The stem holds a scanner out in front of a robot's tool flange. Counting from the flange's face, an adapter disc 63 mm wide takes up the first 10 mm and offers two M5 screws 16 mm apart, reaching 8 mm beyond it. The scanner's base is a plate 24 mm thick. It rests on the stem's far end at 218 mm and has an ear on the stem's back, 20 mm from the axis, with M5 screws at 192 and 205 mm. A cable clamp is screwed to the same back at 40 and 62 mm. The scanner weighs at most 3 kg, centred at 296 mm, gives off 12 W that should partly drain through the stem, and is braked at 5 m/s². 150 a year.

The stem must be stiff and lead heat, and all its faces are flat. Flat bar of 6061-T6, 40 x 25 mm, gives that with little milling: 1 mm comes off its thickness, and the sawn ends are faced to a length of 208 mm. The finished 24 mm matches the scanner's plate, and the 40 mm width puts the back where the ear needs it.

Weight and braking together give at most 3 kg x 15 m/s² = 45 N. At the root that is 13 N m, or 3.4 MPa the weak way. Two through slots, 7 x 50 mm, take out about 45 g; the three ribs between them still see only 3 MPa. The bar is left whole at the far end, where the scanner's heat comes in.

The root has two M5 threads 10 mm deep. The four on the back are 12 mm deep, so ear and clamp go on from one side. The stem is painted black, but its threads, both ends and the back from 184 mm on, where the ear sits, are masked: paint there would hold back the heat and let the screws slacken.

CAD program (build123d, mm):

```python
"""Bracket stem."""

import math
from functools import cache
from build123d import *

INCH = 25.4
TRIPOD = round(3 / 8 * INCH, 3)  # 3/8-16 UNC, the tripod thread of ISO 1222
PITCH = {3: 0.5, 4: 0.7, 5: 0.8, 6: 1.0, 8: 1.25, 10: 1.5, 12: 1.75, TRIPOD: INCH / 16}
DRILL_POINT = 140
BRACKET_FLANGE_T, STEM_W, STEM_T, STEM_END, STEM_SLOTS = 10, 40, 24, 218, (128, 178, 7, 8)  # slots: from, to, width, offset
CAGE_AT = (32, 0, 296)
EAR_SCREWS_Z = (-104, -91)
END_CLAMP_SCREWS_Z = (24, 46)
CUT = Mode.SUBTRACT


def facing(origin, way, x=None):
    """A place whose z points the given way."""
    return Plane(origin, x_dir=x, z_dir=way).location


FLIP = Rot(180, 0, 0)


def outline(points, plane=Plane.XY, edge=0.0):
    """A face through points (u, v) or (u, v, corner radius); edge chamfers the other outside corners."""
    spots = [Vector(p[0], p[1]) for p in points]
    turn = math.copysign(1, sum(a.cross(b).Z for a, b in zip(spots, spots[1:] + spots[:1])))
    runs = []
    for k, (p, here) in enumerate(zip(points, spots)):
        back, on = spots[k - 1] - here, spots[(k + 1) % len(spots)] - here
        a, b = back.normalized(), on.normalized()
        half = math.radians(a.get_angle(b)) / 2
        if len(p) > 2 and p[2]:
            reach = p[2] / math.tan(half)
            runs.append([here + a * reach, here + (a + b).normalized() * (p[2] / math.sin(half) - p[2]), here + b * reach])
        elif edge and len(p) == 2 and p[0] and b.cross(a).Z * turn > 0.99 and min(back.length, on.length) > 2.4 * edge:
            runs.append([here + a * edge, here + b * edge])
        else:
            runs.append([here])
    edges = []
    for run, following in zip(runs, runs[1:] + runs[:1]):
        if len(run) > 1:
            edges.append(Edge.make_three_point_arc(*run) if len(run) == 3 else Edge.make_line(*run))
        if (run[-1] - following[0]).length > 1e-6:
            edges.append(Edge.make_line(run[-1], following[0]))
    return plane.location * Face(Wire(edges))


def prism(points, z0, z1, plane=Plane.XY, mode=Mode.ADD):
    """Extrudes an outline between two heights above a plane."""
    return add(Solid.extrude(outline(points, plane.offset(z0)), plane.z_dir * (z1 - z0)), mode=mode)


def rectangle(x0, x1, y0, y1, radius=0):
    return [(x0, y0, radius), (x1, y0, radius), (x1, y1, radius), (x0, y1, radius)]


def block(x0, x1, y0, y1, z0, z1, radius=0, plane=Plane.XY, mode=Mode.ADD):
    """A box between its faces, with rounded upright edges."""
    return prism(rectangle(x0, x1, y0, y1, radius), z0, z1, plane, mode)


def cut_at(places, profile):
    tool = Solid.revolve(outline(profile, Plane.XZ), 360, Axis.Z)
    add([place * tool for place in places], mode=CUT)


def point_of(d, angle=DRILL_POINT):
    return d / 2 / math.tan(math.radians(angle / 2))


def tapped(places, m, depth):
    """Blind threads, drilled three pitches deeper."""
    core, floor = round(m - PITCH[m] + 0.01, 1), depth + 3 * PITCH[m]
    cut_at(places, [(0, 0), (m / 2, 0), (m / 2, -depth), (core / 2, -depth), (core / 2, -floor), (0, -floor - point_of(core))])


def stem_screw_spots(z):
    return [Pos(x, 0, z) * FLIP for x in (-8, 8)]


def stem_side_spots(x, heights):
    return [facing((x, 0, z), (-1, 0, 0)) for z in heights]


@cache
def make_bracket_stem():
    z0, z1, width, offset = STEM_SLOTS
    with BuildPart() as part:
        block(-STEM_W / 2, STEM_W / 2, -STEM_T / 2, STEM_T / 2, BRACKET_FLANGE_T, STEM_END)
        for x in (-offset, offset):
            block(x - width / 2, x + width / 2, z0, z1, -STEM_T, STEM_T, width / 2, Plane.XZ, CUT)
        tapped(stem_screw_spots(BRACKET_FLANGE_T), 5, 10)
        tapped(stem_side_spots(-STEM_W / 2, [CAGE_AT[2] + z for z in EAR_SCREWS_Z]), 5, 12)
        tapped(stem_side_spots(-STEM_W / 2, [z + 16 for z in END_CLAMP_SCREWS_Z]), 5, 12)
    return part.part


result = make_bracket_stem()
```
